Design the barrel of a gate valve's air cylinder, 300 a year, to hold 0.7 MPa. With heights from its foot, it fits over an 81.9 mm neck spigot 4 mm high, with M8 threads below at ±38 mm each way; an 81.84 mm gland stands from 69 to 78 mm and a cap of that size from 159 to 166 mm, and between them an 80 mm piston with a seal 80.8 mm across moves 56 mm, leaving air spaces at 78 to 86 mm and, when up, 153.5 to 159 mm. The bellows below the gland must breathe through a gap at 69 to 72.3 mm, and the outside carries two G1/8 throttles, 4 mm reed switches at 99 and 155 mm, a solenoid valve on M4 screws at 8.5 and 27.5 mm, and a terminal on M3 screws at 20.5 and 55.5 mm.

Most of the outside is the same along the whole 172 mm, so it is extruded in 6061-T6: a 96 mm square with a port boss, four screw passages and eight switch grooves. The open grooves let a switch slide to its height.

The section is sawn, bored, honed to 80 mm and anodised. The thinnest wall under pressure, where the bore widens to 82 mm behind a switch groove, is 2.6 mm: 0.7 MPa × 41/2.6 = 11 MPa.

Each end of the bore opens to 81.2 mm over 2 mm, so the 80.8 mm seal enters without being cut. Outside that, 82 mm counterbores end in ledges that place gland and cap. Circlip grooves behind them take the air load.

The upper port is at 152 mm, but its 2.5 mm orifice is at 155 mm. At 152 mm the raised piston would cover it. A 2.5 mm breather at 71 mm keeps air that leaks past the gland from building up round the bellows.

The model, in CadQuery:

```python
"""Barrel."""

import math
import cadquery as cq

THREADS = {3: (0.5, 2.5), 4: (0.7, 3.3), 5: (0.8, 4.2), 6: (1, 5), 8: (1.25, 6.8), 10: (1.5, 8.5), 9.73: (0.907, 8.8)}  # pitch, tap drill
G18 = 9.73  # ISO 228 G1/8
POINT = math.tan(math.radians(20)) / 2  # height of a drill's point over its diameter
BREAK = 0.4  # the chamfer on cut edges that a hand meets
STROKE = 56
BARREL_W = 96
BARREL_R = 5
BARREL_L = 172
CYLINDER_D = 80
CAP_D = 82
MOUTH_D, MOUTH_L = 81.2, 2  # ISO 3601-2: a 17 degree lead-in at each end of the bore, wider than the piston's O-ring
FLUTE, FLUTE_DEEP, BOSS_W, BOSS_H = (9, 25), 2, 26, 7
SENSOR_D, SENSOR_DEEP, SENSOR_MOUTH, SENSOR_OFF, SWITCH_Y = 4.2, 2.5, 2.6, 4.5, 19
PORTS, PORT_TAP, VENT_Z, VENT_D = (81, 152), (G18, 8.5, 10.5), 71, 2.5
ORIFICES = (81, 155)
TIE_AT = 38
TIE_HOLE = 9
TIE_SINK = (14, 24)
TIES = [(x, y) for x in (-TIE_AT, TIE_AT) for y in (-TIE_AT, TIE_AT)]
GLAND_Z = 69
GLAND_T = 17
GLAND_RIM = 9
PISTON_T = 16
CAP_T = 7
PAD_H = 1
PISTON_Z = GLAND_Z + GLAND_T
CAP_Z = PISTON_Z + PISTON_T + STROKE + PAD_H
CIRCLIP_D = 85.5
CIRCLIP_SLOT = 2.65
BOSS_X, FLUTE_X = -BARREL_W / 2 - BOSS_H, BARREL_W / 2 - FLUTE_DEEP
VALVE_Z = 18
VALVE_SCREW_Y = 15.5
VALVE_PITCH = 19
VALVE_HOLES = (-VALVE_PITCH / 2, VALVE_PITCH / 2)
TERMINAL_Y = 7
TERMINAL_Z = 38
TERMINAL_PITCH = 35
TERMINAL_SCREWS, TERMINAL_TAP = (TERMINAL_Z - TERMINAL_PITCH / 2, TERMINAL_Z + TERMINAL_PITCH / 2), (3, 7, 9)


def revolved(points):
    """A body of revolution from (radius, height) points."""
    return cq.Workplane("XZ").polyline(points).close().revolve(360, (0, 0, 0), (0, 1, 0))


def turned(outside):
    """A turned piece from its outer profile."""
    return revolved([*outside, (0, outside[-1][1]), (0, outside[0][1])])


def tapped(d, deep, drilled):
    """The room of a blind tapped hole, from z = 0 down."""
    core = THREADS[d][1]
    return revolved([(0, 0), (d / 2, 0), (d / 2, -deep), (core / 2, -deep), (core / 2, -drilled), (0, -drilled - POINT * core)])


BARREL_IN = [(CAP_D / 2 + 0.5, 0), (CAP_D / 2, 1.5), (CAP_D / 2, GLAND_Z + GLAND_RIM), (MOUTH_D / 2, GLAND_Z + GLAND_RIM), (CYLINDER_D / 2, GLAND_Z + GLAND_RIM + MOUTH_L),
             (CYLINDER_D / 2, CAP_Z - MOUTH_L), (MOUTH_D / 2, CAP_Z), (CAP_D / 2, CAP_Z), (CAP_D / 2, BARREL_L - 1), (CAP_D / 2 + 0.5, BARREL_L)]
CIRCLIP_GROOVES = [(CIRCLIP_D, z, CIRCLIP_SLOT) for z in (GLAND_Z - CIRCLIP_SLOT, CAP_Z + CAP_T)]
LEAD_INS = [[(CAP_D / 2 + 0.7, z), (CAP_D / 2, z + run)] for z, run in ((GLAND_Z, 4.3), (CAP_Z + CAP_T, -1.9))]  # they lead the O-rings out of those grooves and past the breather


def barrel_extrusion():
    """The extrusion without its bore and screw passages, which are cut later: fluted on three sides, with a port boss on the fourth."""
    side, (near, far) = BARREL_W / 2, FLUTE
    groove = (  # for a round reed switch
        cq.Workplane("XY")
        .center(-SENSOR_DEEP, 0)
        .circle(SENSOR_D / 2)
        .extrude(BARREL_L)
        .union(cq.Workplane("XY").rect(2 * SENSOR_DEEP, SENSOR_MOUTH).extrude(BARREL_L))
    )
    flutes = (
        cq.Workplane("XY")
        .polyline([(side, near), (side, far), (FLUTE_X, far - FLUTE_DEEP), (FLUTE_X, near + FLUTE_DEEP)])
        .close()
        .extrude(BARREL_L)
        .union(groove.translate((side, SENSOR_OFF, 0)))
        .mirror("XZ", union=True)
    )
    boss = (
        cq.Workplane("XY")
        .box(2 * BOSS_H, BOSS_W, BARREL_L, centered=(True, True, False))
        .edges("|Z")
        .fillet(1)
        .translate((-side, 0, 0))
    )
    body = (
        cq.Workplane("XY")
        .box(BARREL_W, BARREL_W, BARREL_L, centered=(True, True, False))
        .edges("|Z")
        .fillet(BARREL_R)
        .union(boss)
    )
    for angle in (-90, 0, 90):
        body = body.cut(flutes.rotate((0, 0, 0), (0, 0, 1), angle))
    for y in (SWITCH_Y, -SWITCH_Y):
        body = body.cut(groove.rotate((0, 0, 0), (0, 0, 1), 180).translate((-side, y, 0)))
    return body


port, screw_hole = [tapped(*tap).rotate((0, 0, 0), (0, 1, 0), -90) for tap in (PORT_TAP, TERMINAL_TAP)]

barrel = (
    barrel_extrusion()
    .faces("|Z")
    .edges()
    .chamfer(BREAK)
    .faces(">Z")
    .workplane(origin=(0, 0, BARREL_L))
    .pushPoints(TIES)
    .hole(TIE_HOLE)
    .faces(">Z")
    .workplane(origin=(0, 0, BARREL_L))
    .pushPoints(TIES)
    .cskHole(TIE_SINK[0], TIE_SINK[0] + 2 * BREAK, 90, TIE_SINK[1])
)

for profile in (BARREL_IN, *LEAD_INS):
    barrel = barrel.cut(turned(profile))
for d, z, width in CIRCLIP_GROOVES:
    barrel = barrel.cut(cq.Workplane("XY", origin=(0, 0, z)).circle(d / 2).extrude(width))

for z in PORTS:
    barrel = barrel.cut(port.translate((BOSS_X, 0, z)))
for z in TERMINAL_SCREWS:
    barrel = barrel.cut(screw_hole.translate((BOSS_X, TERMINAL_Y, z)))

# the ports' orifices, and the breather of the bellows' room
orifices = cq.Workplane("YZ", origin=(BOSS_X, 0, 0)).pushPoints([(0, z) for z in ORIFICES]).circle(VENT_D / 2).extrude(20)
breather = cq.Workplane("XZ", origin=(0, -BARREL_W / 2, VENT_Z)).circle(VENT_D / 2).extrude(-20)
valve_holes = (
    cq.Workplane("YZ", origin=(FLUTE_X, 0, 0))
    .pushPoints([(VALVE_SCREW_Y, VALVE_Z + z) for z in VALVE_HOLES])
    .circle(2)
    .extrude(-15)
)

result = barrel.cut(orifices).cut(breather).cut(valve_holes)
```
